We need the tail of a small toy kitten, 200,000 a year. Children will bend it, pull it and carry the 125 g toy by it, so allow 20 N.

Datum: the middle of the tail's root, on the end of a socket on the toy's back; x forward, z up.
- The socket's end is 9.2 mm across and leans back 22°.
- An upright oval hole runs down through it, 6.5 mm (x) by 7.2 mm at its lower end, at z = −8.5.
- Below that is a round recess, 10.6 mm across, centred at x = 1.5. It is open from below.
- When the body is closed, a 2.4 mm wide fin shuts the recess at z = −11.1.

The tail should curve upward like a kitten's and rise no more than 30 mm above its root. It is fitted before the body is closed. Use indoors only.

A tail that is bent and pulled all day should give, so I mould it in TPE. The softness also solves the fitting: the tail is 7.9 mm at its thickest, yet squeezes through the 6.5 × 7.2 mm hole from inside.

A flange, 10.4 mm across and 2.6 mm thick, follows it into the recess. The flange fills the height down to the fin, so the closed body holds it without glue or a screw. A 20 N pull shears it over about 21.5 × 2.6 = 56 mm², or 0.36 MPa. The recess sits forward of the hole, so the flange overlaps the hole by only 0.45 mm at the back. The front and sides carry the pull, and that needs a test.

An oval plug fills the hole. Above it the tail starts 7.5 mm across, within the outline of the socket's end, and curves back 8 mm while it rises 25. The curve stays in one plane, so a two-part mould opens along the tail's middle.

The model, in build123d:

```python
"""Tail. About the middle of its root. It is drawn through its socket from inside; its flange then lies between the socket and the gearbox's fin."""

import math
from build123d import *

TAIL_AT, TAIL_LEAN = (-29.8, 0, 19.9), 22
TAIL_SPINE = (0, 0), (-7.4, 11.5), (-8.1, 25.3)  # x and z of its root, the corner of its curve, and its tip
TAIL = [(0, 7.5), (0.18, 7.85), (0.38, 7.9), (0.58, 7.4), (0.76, 6.1), (0.89, 4.2), (0.96, 2.5), (0.99, 1.3), (1, 0.5)]  # share of the spine, diameter
TAIL_PLUG, TAIL_FLANGE_AT, TAIL_FLANGE_D, TAIL_FLANGE_Z = (3.25, 3.6), (-28.3, 0), 10.4, (8.8, 11.4)
TAIL_WAY = Vector(0, 0, 1).rotate(Axis.Y, -TAIL_LEAN)
LOW = (Align.CENTER, Align.CENTER, Align.MIN)


def sin(degrees):
    return math.sin(math.radians(degrees))


def pin(at, d, start, end, mode=Mode.ADD):
    """A plain round pin or hole."""
    with Locations((*at, min(start, end))):
        Cylinder(d / 2, abs(end - start), align=LOW, mode=mode)


def oval_tube(plane, foot, top, height, mode=Mode.ADD):
    """A solid between two ellipses, given by their radii."""
    ends = [Face(Wire([Edge.make_ellipse(*radii, plane.offset(z))])) for radii, z in ((foot, 0), (top, height))]
    loft(ends, ruled=True, mode=mode)


def ease(t):
    t = min(max(t, 0), 1)
    return t * t * (3 - 2 * t)


def disc(at, way, d):
    return Face(Wire([Edge.make_circle(d / 2, Plane(at, x_dir=(0, 1, 0), z_dir=way))]))


spine = Edge.make_bezier(*[(x, 0, z) for x, z in TAIL_SPINE])
profile = Edge.make_spline([(share * spine.length, d / 2) for share, d in TAIL])
rows = [(p.X / spine.length, 2 * p.Y) for p in profile.positions([sin(90 * k / 24) for k in range(25)])]
with BuildPart() as tail:
    loft([disc(spine @ share, spine % share + (TAIL_WAY - spine % 0) * ease(1 - 3 * share), d) for share, d in rows])
    low, high = (z - TAIL_AT[2] for z in TAIL_FLANGE_Z)
    with BuildPart(mode=Mode.PRIVATE) as plug:
        oval_tube(Plane.XY.offset(high), TAIL_PLUG, TAIL_PLUG, -2 * high)
        split(bisect_by=Plane((0, 0, 0), z_dir=TAIL_WAY), keep=Keep.BOTTOM)
    add(plug.part)
    pin((TAIL_FLANGE_AT[0] - TAIL_AT[0], 0), TAIL_FLANGE_D, low, high)

result = tail.part
```
